We need a hand knob that locks the tilt of a hanging spotlight; two per lamp, 4,000 a year.

Take the outer face of a steel washer, 24 mm across with an 8.4 mm hole, as the datum. The knob presses on this face. Behind it lie a yoke leg 31.75 mm wide, a friction ring and the housing, all with clearance for M8. A captive M8 nut sits from 14.0 to 20.8 mm behind the datum.

A rigger, often in gloves and on a ladder, tightens it to about 2 N m, which puts some 1,250 N into the thread. It must also unscrew completely, so that the yoke comes off. Indoor use, up to 40 °C.

The thread must be steel and the grip should be light and cheap, so glass-filled nylon (PA6-GF30) is moulded over a standard M8 × 35 hexagon bolt. The hexagon stops the bolt from turning in the plastic.

The bolt's head sits 12 mm up in the knob, which leaves 23 mm of stud. That passes right through the nut, with 2.2 mm to spare.

Four lobes, 58 mm across, give a gloved hand its grip: 2 N m takes about 35 N on each of two opposite lobes. A 10 mm neck holds the lobes off the yoke, so fingertips fit behind them. The hub's end face, 15.4 mm across, presses on the washer with about 10 MPa, which the nylon bears.

The head of the knob is hollow from below, with walls of about 2.8 mm, to avoid sink marks and long cooling. Its sides have 2° of draft, and the top is slightly domed with a rounded edge.

CAD program (CadQuery, mm):

```python
"""Knob."""

from math import cos, radians, sin
import cadquery as cq

NUT_AF = 13
KNOB_R, KNOB_LOBE_R, KNOB_WAIST, KNOB_HUB_D, KNOB_NECK, KNOB_H, KNOB_WALL = 29, 6, 17, 16, 10, 21.5, 2.8
KNOB_DOME_R = 180
STUD_L, STUD_SEAT = 35, 12


def polar(r, angle):
    return cq.Vector(r * cos(radians(angle)), r * sin(radians(angle)), 0)


def star(inset):
    """The four-lobed outline of the knob, inset all round."""
    lobe, turn = KNOB_R - KNOB_LOBE_R, radians(45)
    gap = lobe * cos(turn) - KNOB_WAIST
    hollow = ((lobe * sin(turn)) ** 2 + gap ** 2 - KNOB_LOBE_R ** 2) / (2 * (KNOB_LOBE_R + gap))  # radius of the flank that touches two lobes

    def joint(tip_angle, centre_angle):
        tip, centre = polar(lobe, tip_angle), polar(KNOB_WAIST + hollow, centre_angle)
        return tip + (centre - tip).normalized() * (KNOB_LOBE_R - inset)

    start = joint(0, -45)
    outline = cq.Workplane("XY", origin=(0, 0, KNOB_NECK)).moveTo(start.x, start.y)
    for angle in range(0, 360, 90):
        outline = (
            outline
            .threePointArc(polar(KNOB_R - inset, angle), joint(angle, angle + 45))
            .threePointArc(polar(KNOB_WAIST - inset, angle + 45), joint(angle + 90, angle + 45))
        )
    return outline.close()


def dome(top):
    return cq.Workplane("XY", origin=(0, 0, top - KNOB_DOME_R)).sphere(KNOB_DOME_R)


def cone(r1, r2, height, z=0):
    return cq.Workplane(obj=cq.Solid.makeCone(r1, r2, height, cq.Vector(0, 0, z)))


def knob_moulding():
    """The hub's face is z = 0."""
    hollow = (
        star(KNOB_WALL)
        .extrude(KNOB_H - KNOB_NECK - KNOB_WALL + 1, taper=3)
        .intersect(dome(KNOB_H - KNOB_WALL))
        .cut(cone(KNOB_HUB_D / 2 + 2, KNOB_HUB_D / 2 + 2.4, KNOB_H, KNOB_NECK))
    )
    return (
        star(0)
        .extrude(KNOB_H - KNOB_NECK + 1, taper=2)
        .intersect(dome(KNOB_H))
        .faces("%SPHERE")
        .edges()
        .filter(lambda e: e.BoundingBox().zmax < KNOB_H - 0.5)
        .fillet(1.5)
        .cut(hollow)
        .union(cone(KNOB_HUB_D / 2 - 0.3, KNOB_HUB_D / 2, KNOB_NECK))
    )


def make_stud():
    return (
        cq.Workplane("XY", origin=(0, 0, STUD_SEAT))
        .polygon(6, NUT_AF / cos(radians(30)))
        .extrude(5.3)
        .union(cq.Workplane("XY", origin=(0, 0, STUD_SEAT)).circle(4).extrude(-STUD_L))
    )


result = knob_moulding().cut(make_stud())
```
